A quadcopter's electronics bay is open at the sides, and this piece closes the left one. Once the roof is off, it must come away by hand, without tools.

Datum in mm: x forward, y left, z up from the craft's lowest point.
- Two round posts, 3.5 across, at (±22, 15.4), run from the deck at z 12.5 to the roof at z 34.5. The roof must still bear on the posts.
- A circuit board's corner, z 16.1 to 17.7, is cut off at y 20.7, from x -3.8 to 5.8; from there its edges run inboard at 45° to y 11.5, then along to the posts. An M2 nut and screw at (1, 18) rise to z 20.5.
- Six motor wires enter below z 15.
- Behind the rear post a video transmitter stands on the deck, up to z 25.5, with its front face at x -25.55.
- A battery strap needs 2.5 under the roof between the posts.
- It holds a buzzer, 9 across and 4.5 long, lying across the craft at x -10.5, z 25, from y 13.5 to 18.
- Stay 3 clear of a propeller circle, 101.6 across, centred at (33, 72.5).
- The bay needs air. Expect knocks and dust.
- 2,000 a year.

The posts are the only fixing on offer, so the cover grips them. Two eight-sided sleeves, 6.2 mm across flats, are bored 3.4 mm for the 3.5 mm posts and slit 1 mm wide on the inboard side, so each springs open. But sintering holds such a bore only to about ±0.2 mm, twice the 0.1 mm of grip: sintered to size, some covers would sit loose and others jam. So I have the bores sintered at 3 mm and then reamed to 3.4 mm. They come out at 2.8 to 3.2 mm, which always leaves the reamer at least 0.2 mm to cut; its flutes are spiral, so that they don't catch in the slit. The model below is the finished cover; with REAM_STOCK set to 0.4 it gives the file for sintering. With the roof off, the cover slides down over the posts, and a countersink at each sleeve's foot leads them in. The sleeves are 21.7 mm high, 0.3 mm short of the posts, and the roof never touches them.

Between them runs a 1.2 mm wall from z = 15 to 32: wires pass below it and the strap above. The board's corner stands in a notch, and a bulge out to y = 21.4 covers the nut.

Inside, a ring of 9.4 mm bore takes the buzzer with room for glue. Three hexagonal holes let air through.

Post bores, ring and slanting holes point different ways, which would need a mould with moving cores. I sinter the cover from nylon powder, with no mould and no supports, and PA12 is tough enough for the springs.

The part in build123d (millimetres):

```python
"""Left cover. With a ring on its inside for the buzzer."""

from build123d import *

NUT_H = 1.6
CHIN_Z = 3.5
CHIN_T = 2
BOTTOM_T = 1.5
ARM_T = 3.5
MIDDLE_T = 2
POST_H = 22
BOTTOM_Z = CHIN_Z + CHIN_T
ARM_Z = BOTTOM_Z + BOTTOM_T
MIDDLE_Z = ARM_Z + ARM_T
DECK_Z = MIDDLE_Z + MIDDLE_T
FRONT_POST = (22, 15.4)
REAR_POST = (-22, 15.4)
POST_D = 3.5
BOARD_X = 1
SLEEVE_W = 6.2
SLIP = 0.4
GRIP = 0.1
REAM_STOCK = 0  # left in the post bores for the reamer: 0 in the finished cover, 0.4 in the file for sintering
SLEEVE_H, SLEEVE_SLIT, BOARD_ROOM = POST_H - 0.3, 1, 0.8  # the top plate bears on the posts, not on the covers
COVER_Y, COVER_T, COVER_LOW, COVER_KNEE, COVER_HIGH = 19.6, 1.2, 15, 28.5, 32
COVER_NOTCH = [(-8.5, 14), (10.5, 14), (7.5, 18.8), (-6, 18.8)]
BULGE_FOOT, BULGE_CREST, BULGE_Y = [(-7, 18), (9.5, 18), (11.5, 28.3), (-10.5, 28.3)], [(-4, 18), (6.5, 18), (7.5, 23), (-6.5, 23)], 21.4
COVER_DENT = [(-15, 29.6), (-8.5, 29.6), (-11.5, 24.5)]
COVER_VENTS, COVER_VENT_R = [(18.8, 20.4), (18.2, 23.7), (17.6, 27)], 1.45
BUZZER_AT, BUZZER_D, BUZZER_H = (-10.5, 13.5, 25), 9, 4.5
BOARD_W = 36
BOARD_T = 1.6
BOARD_TURN = 45
GROMMET_FOOT = 2
BOARD_Z = DECK_Z + NUT_H + GROMMET_FOOT
DOWN = (Align.CENTER, Align.CENTER, Align.MAX)


def outline(corners):
    """A polygon; a corner's third number is its radius."""
    with BuildSketch() as sketch:
        Polygon(*[corner[:2] for corner in corners], align=None)
        for x, y, *radius in corners:
            if radius:
                fillet(sketch.vertices().sort_by_distance((x, y, 0))[0], radius[0])
    return sketch.sketch


def side_plane(y):
    """The plane at y whose sketch axes are x and z; its normal points to -y."""
    return Plane.XZ.offset(-y)


BOARD_PLACE = Location((BOARD_X, 0, BOARD_Z), (0, 0, BOARD_TURN))


def cover_section(z, y, rear, front, nose):
    """The cover's wall in plan: straight at y from x = rear to front, then turning in to the posts."""
    back = REAR_POST[0] + 1
    return Plane.XY.offset(z) * outline([(back, 15.6), (rear, y - COVER_T), (front - 0.5, y - COVER_T), (nose[0] - 0.8, nose[1] - 1), nose, (front, y), (rear, y), (back, 17.2)])


def side_cover():
    with BuildPart() as cover:
        loft([cover_section(COVER_LOW, COVER_Y, -12, 18.4, (21.5, 16.8)), cover_section(COVER_KNEE, COVER_Y, -14, 15, (20.5, 15.2)),
              cover_section(COVER_HIGH, 17, -15, 17.3, (20.5, 14.8))], ruled=True)
        with BuildSketch(Plane.XY.offset(DECK_Z)):
            with Locations(FRONT_POST, REAR_POST):
                RegularPolygon(SLEEVE_W / 2, 8, major_radius=False, rotation=22.5)
        extrude(amount=SLEEVE_H)
        with BuildSketch(side_plane(17)):  # gussets from the sleeves' heads to the wall
            for way in (1, -1):
                Polygon((way * 20, COVER_HIGH - 1), (way * 20, DECK_Z + SLEEVE_H), (way * 19, DECK_Z + SLEEVE_H), (way * 15.5, COVER_HIGH - 1), align=None)
        extrude(amount=COVER_T)
        loft([side_plane(COVER_Y - 0.2) * outline(BULGE_FOOT), side_plane(BULGE_Y) * outline(BULGE_CREST)], ruled=True)  # over the controller's screw
        extrude(side_plane(COVER_Y - 0.35) * outline(COVER_DENT), 0.5, dir=(0, 1, 0), mode=Mode.SUBTRACT)
        with Locations((BOARD_X, BULGE_Y - 0.8, COVER_LOW)):  # room for the controller's nut and corner
            Box(6, 6, 6.2, align=(Align.CENTER, Align.MAX, Align.MIN), mode=Mode.SUBTRACT)
        with Locations(BOARD_PLACE * Pos(0, 0, BOARD_T + BOARD_ROOM)):
            Box(BOARD_W + 2 * BOARD_ROOM, BOARD_W + 2 * BOARD_ROOM, 4, align=DOWN, mode=Mode.SUBTRACT)
        extrude(side_plane(COVER_Y) * outline(COVER_NOTCH), 4, both=True, mode=Mode.SUBTRACT)
        for x, z in COVER_VENTS:
            with BuildSketch(Plane((x - 0.6, 17.6, z), z_dir=(0.5, 1, 0))):
                RegularPolygon(COVER_VENT_R, 6)
            extrude(amount=2.5, both=True, mode=Mode.SUBTRACT)
        with Locations(*[Location((*post, DECK_Z), (180, 0, 0)) for post in (FRONT_POST, REAR_POST)]):
            CounterSinkHole((POST_D - GRIP - REAM_STOCK) / 2, POST_D / 2 + 0.5, POST_H, 90)  # reamed after sintering
        with Locations(*[(*post, DECK_Z) for post in (FRONT_POST, REAR_POST)]):  # slit on the inboard side, each sleeve is a spring on its post
            Box(SLEEVE_SLIT, SLEEVE_W, POST_H, align=(Align.CENTER, Align.MAX, Align.MIN), mode=Mode.SUBTRACT)
    return cover.part


x, y, z = BUZZER_AT
with BuildPart() as cover:
    add(side_cover())
    with BuildSketch(side_plane(y + 1)):
        with Locations((x, z)):
            Circle(BUZZER_D / 2 + 1)
    extrude(amount=-3.5)
    with Locations((x, COVER_Y - 0.6, z - 1)):
        Box(6, 1.2, 6, align=(Align.CENTER, Align.MAX, Align.CENTER))
    with BuildSketch(side_plane(y)):
        with Locations((x, z)):
            Circle((BUZZER_D + SLIP) / 2)
    extrude(amount=-BUZZER_H, mode=Mode.SUBTRACT)

result = cover.part
```
